The outer shell of a laced prosthetic socket has to swing open for the thigh and be carried when shut. Count from the shell's axis and the socket's base level. The hinge pin, 4 mm thick, lies fore and aft 55.5 mm out at level 17.5, in a base with three slots 10.5 mm wide at 20.5 mm pitch. Beside them two horns stand 51.5 mm apart up to level 30. The slots' floor is at level 10.5. The knuckles between the slots are 10 mm thick, centred on the pin, and end at level 22.5 with edges rounded by 3 mm. The shell is a cone of 60 mm radius at level 42, widening by 6.6°, with seven M3 nuts 18 mm apart from level 54 to 162. About 30% of a 150 kg wearer, 440 N, comes down here, and the pin lets no sideways moment through. For short stumps clinics trim the piece in 10 mm steps. Build 1,500 a year.

With a hinge at its foot this piece only carries 440 N downward and follows the lace, so strength isn't the issue. Three 10 mm fingers on a 4 mm pin bear 440 / 120 = 3.7 MPa.

The shape is the costly thing: conical to fit the shell, with fingers at one end and a scale on the outside. At 1,500 a year a die pays for that, and A380 casts well at 3.5 mm. Milling would mean following the cone on both faces of every piece.

The strut is 51 mm wide, to pass between the horns, and reaches up to level 172. The fingers' lower corners are rounded by 4 mm and reach 6.6 mm from the pin, and the slots' floor is 7.0 mm below it. Rounded by 2 mm they would reach 7.2 mm and jam after 14° of swing. The heel between the fingers, at level 23.6, is 6.1 mm above the pin and passes over the knuckles, whose rounded edges reach 5.8 mm; at level 23 it would meet them at 19°. The die parts in the plane of the hinge up to level 38, from there in a plane that leans outward with the cone, and round the top along the inner face's rim. The edges lean 2° from the parting all the way up: drawn straight, about 4 mm deep, they would drag in the die. Above level 38 this takes up to 0.1 mm off each side and 0.3 mm off the top. Five pairs of arcs, 0.4 mm deep and 10 mm apart, repeat the rounded top corners and show where to cut. With seven screw holes 18 mm apart, the cut at level 162 would halve one, and those at 142 and 122 would break into countersinks and leave sharp notches. So the strut has six holes 20 mm apart, from level 57 to 157, which clear all five cuts and keep 1.3 mm of metal above a countersink. The shell's designer is asked to move its nuts to match: six at these levels instead of the seven. None of the holes meets a nut where the seven are now, so no strut is drilled until the shell is changed. The screw holes are drilled in a jig and countersunk, so that no head catches on clothing. Paint follows.

The model, in build123d:

```python
"""Strut. Carries the side shell and swings open on one pin."""

import math
from typing import NamedTuple
from build123d import *

def sin(degrees):
    return math.sin(math.radians(degrees))


def cos(degrees):
    return math.cos(math.radians(degrees))


def tan(degrees):
    return math.tan(math.radians(degrees))


SIDES = (-1, 1)  # the two signs; +x points to the heel, -y outward from the thigh
BASE_HALF = 36
HINGE_Y, HINGE_LEVEL, HINGE_R, HINGE_PIN_D, FINGER_END, FINGER_PITCH, FINGER_WIDTH = 52, 17.5, 5, 4, 11, 20.5, 10
SHELL_R = 60
SHELL_LEVEL = 42
SHELL_TAPER = 6.6
SHELL_SHIFT = 3.5
STRUT_HALF, STRUT_THICK, STRUT_TOP, STRUT_CURVED, STRUT_CORNER = 25.5, 3.5, 172, 38, 14
STRUT_SCREWS = [57 + 20 * k for k in range(6)]  # midway between the cuts
STRUT_SCREW_SUNK = 0.8
STRUT_TICKS, STRUT_TICK_R = [STRUT_TOP - 10 * k for k in range(1, 6)], 13.5


def outline(points, plane=Plane.XY, corners=None):
    """A closed outline. (u, v, r) is reached by an arc, counterclockwise if r is positive; corners: {place in the list: radius}."""
    edges = []
    for a, b in zip(points, points[1:] + points[:1]):
        start, end = Vector(*a[:2]), Vector(*b[:2])
        if len(b) > 2:
            chord = end - start
            rise = math.copysign(abs(b[2]) - math.sqrt(max(b[2] ** 2 - chord.length**2 / 4, 0)), b[2])
            edges.append(Edge.make_three_point_arc(start, (start + end) / 2 + Vector(chord.Y, -chord.X).normalized() * rise, end))
        else:
            edges.append(Edge.make_line(start, end))
    if sum(a[0] * b[1] - b[0] * a[1] for a, b in zip(points, points[1:] + points[:1])) < 0:
        edges = [Edge.make_line(e @ 1, e @ 0) if e.geom_type == GeomType.LINE else Edge.make_three_point_arc(e @ 1, e @ 0.5, e @ 0) for e in reversed(edges)]
    face = Face(Wire(edges))
    for k, radius in (corners or {}).items():
        face = face.fillet_2d(radius, [min(face.vertices(), key=lambda v: math.dist((v.X, v.Y), points[k][:2]))])
    return plane * face


def half_section(points):
    """What is revolved about z: (radius, height) round the section."""
    return outline(points, Plane.XZ)


def mirrored(points):
    """Points on the +v side, then the same on the -v side on the way back."""
    return points + [(u, -v) for u, v in reversed(points) if v]


def polar(radius, angle):
    """(x, z) at an angle from the upright, toward the heel."""
    return radius * sin(angle), radius * cos(angle)


class Drilling(NamedTuple):
    at: tuple
    along: tuple
    d: float  # a thread's major diameter
    depth: float  # of the full diameter
    pitch: float = 0
    thread: float = 0  # tapped length
    sink: float = 0
    reamed: bool = False
    flat: bool = False


def drilled(holes):
    """The room that each drill, tap and countersink takes."""
    rooms = []
    for hole in holes:
        r, core = hole.d / 2, (hole.d - hole.pitch) / 2
        mouth = [(hole.sink / 2, -1), (hole.sink / 2, 0), (r, hole.sink / 2 - r)] if hole.sink else [(r, -1)]
        thread = [(r, hole.thread), (core, hole.thread)] if hole.pitch else []
        points = [(0, -1), *mouth, *thread, (core, hole.depth), (0, hole.depth + (0 if hole.flat else core / tan(59)))]
        rooms.append(Plane(hole.at, z_dir=hole.along) * Solid.revolve(half_section(points), 360, Axis.Z))
    return rooms


def spot(place, *point):
    return tuple((place * Pos(*point)).position)


def way(place, *direction):
    return tuple((place * Pos(*direction)).position - place.position)


FINGERS = [FINGER_PITCH * k for k in (-1, 0, 1)]
HEEL_PLAY = 1.1  # lets the heel swing over the knuckles' rounded edges
YOKE_TOP = HINGE_LEVEL + HINGE_R


def shell_r(z, out=0):
    """The radius of the shells' cone at a height, out from their outer face."""
    return SHELL_R + out + (z - SHELL_LEVEL) * tan(SHELL_TAPER)


def cone_wall(inner, outer, low, high):
    """The section of a conical wall, on the -y side."""
    return outline([(-shell_r(low, inner), low), (-shell_r(high, inner), high), (-shell_r(high, outer), high), (-shell_r(low, outer), low)], Plane.YZ)


def on_cone(z, out=0, turn=0):
    """A place on the cone, turned from the -y side toward the heel, with z pointing out."""
    return Rot(0, 0, turn) * Location(Plane((0, -shell_r(z, out), z), x_dir=(1, 0, 0), z_dir=(0, -cos(SHELL_TAPER), -sin(SHELL_TAPER))))


def strut_outline(out=0):
    half, top = STRUT_HALF + out, STRUT_TOP + out
    return outline([(-half, 0), (half, 0), (half, top), (-half, top)], Plane.XZ.offset(58), dict.fromkeys((2, 3), STRUT_CORNER + out))


STRUT_HINGE_Y, STRUT_FACE = -(HINGE_Y + SHELL_SHIFT), STRUT_THICK * cos(SHELL_TAPER)
STRUT_HOLES = [Drilling(spot(on_cone(z), 0, 0, STRUT_FACE), way(on_cone(z), 0, 0, -1), 3.4, 5, sink=6.7 + 2 * STRUT_SCREW_SUNK) for z in STRUT_SCREWS]
STRUT_PIN_HOLES = [Drilling((side * (STRUT_HALF + 0.5), STRUT_HINGE_Y, HINGE_LEVEL), (-side, 0, 0), HINGE_PIN_D + 0.1, STRUT_HALF + 1) for side in SIDES]
STRUT_HEEL, FINGER_HALF = YOKE_TOP + HEEL_PLAY, HINGE_R - 0.4


def strut_section(z, middle=None):
    """Across the strut: curved to the shell, or all but flat over the hinge."""
    edges = []
    for side, out in zip(SIDES, (0, STRUT_THICK)):
        r = shell_r(z, out)
        rim, crown = (-math.sqrt(r * r - (STRUT_HALF + 2) ** 2), -r) if middle is None else (middle - side * (HINGE_R - 1) + bow for bow in (0.2, -0.2))
        edges.append(Edge.make_three_point_arc((-STRUT_HALF - 2, rim, z), (0, crown, z), (STRUT_HALF + 2, rim, z)))
    return Face(Wire(edges + [Edge.make_line(edges[0] @ t, edges[1] @ t) for t in (0, 1)]))


def drafted_plan(x, half):
    """Seen from above, widest in the plane of the hinge, where the die parts."""
    return outline([(x + side * (half - 0.02 - abs(y) * tan(2)), STRUT_HINGE_Y + side * y) for side in SIDES for y in (-10, 0, 10)])


def strut_casting():
    with BuildPart() as strut:
        loft([strut_section(STRUT_HEEL - 0.1, STRUT_HINGE_Y), strut_section(STRUT_CURVED)], ruled=True)
        extrude(drafted_plan(0, STRUT_HALF), amount=STRUT_TOP, mode=Mode.INTERSECT)
        heel = [(STRUT_HINGE_Y + y, STRUT_HEEL + abs(y) * tan(2)) for y in (-10, 0, 10)]
        extrude(outline([*heel, (STRUT_HINGE_Y, 0)], Plane.YZ), amount=BASE_HALF, both=True, mode=Mode.SUBTRACT)
        with BuildPart(mode=Mode.PRIVATE) as blade:  # here the die's parting leans outward with the cone, and the edges lean 2 degrees from it
            revolve(Rot(0, 0, -35) * cone_wall(0, STRUT_THICK, STRUT_CURVED, STRUT_TOP + 2), Axis.Z, 70)
            add(Solid.extrude(Pos(0, STRUT_CURVED * tan(SHELL_TAPER), 0) * drafted_plan(0, STRUT_HALF + 0.02), (0, -200 * tan(SHELL_TAPER), 200)), mode=Mode.INTERSECT)
            # the rounded top: full size 13 mm out from the outline's plane, where the parting reaches it
            loft([Pos(0, y, 0) * strut_outline((y + 13) * tan(2)) for y in (30, -30)], ruled=True, mode=Mode.INTERSECT)
        add(blade.part)
        finger = [(STRUT_HINGE_Y + y, z) for z, y in mirrored([(FINGER_END, FINGER_HALF), (STRUT_HEEL - 2, FINGER_HALF), (STRUT_HEEL + 0.5, HINGE_R - 1.6)])]
        for x in FINGERS:
            with BuildPart(mode=Mode.PRIVATE) as knuckle:
                extrude(outline(finger, Plane.YZ.offset(x), {0: 4, 5: 4}), amount=FINGER_WIDTH, both=True)  # rounded to swing clear of the slots' floor
                extrude(drafted_plan(x, FINGER_WIDTH / 2), amount=STRUT_CURVED, mode=Mode.INTERSECT)
            add(knuckle.part)
        with BuildPart(mode=Mode.PRIVATE) as ticks:  # the length scale: arcs along which the strut is cut short
            with BuildSketch(Plane.XZ.offset(50)):
                for side in SIDES:
                    with Locations([(side * (STRUT_HALF - STRUT_CORNER), z - STRUT_CORNER) for z in STRUT_TICKS]):
                        SlotArc(Edge.make_three_point_arc(*(polar(STRUT_TICK_R, side * angle) for angle in (0, 30, 60))), 1)
            extrude(amount=40)
            revolve(cone_wall(STRUT_THICK - 0.4, STRUT_THICK + 1, 100, STRUT_TOP), Axis.Z, mode=Mode.INTERSECT)
        add(ticks.part, mode=Mode.SUBTRACT)
    return strut.part


with BuildPart() as strut:
    add(strut_casting())
    add(drilled(STRUT_HOLES + STRUT_PIN_HOLES), mode=Mode.SUBTRACT)

result = strut.part
```
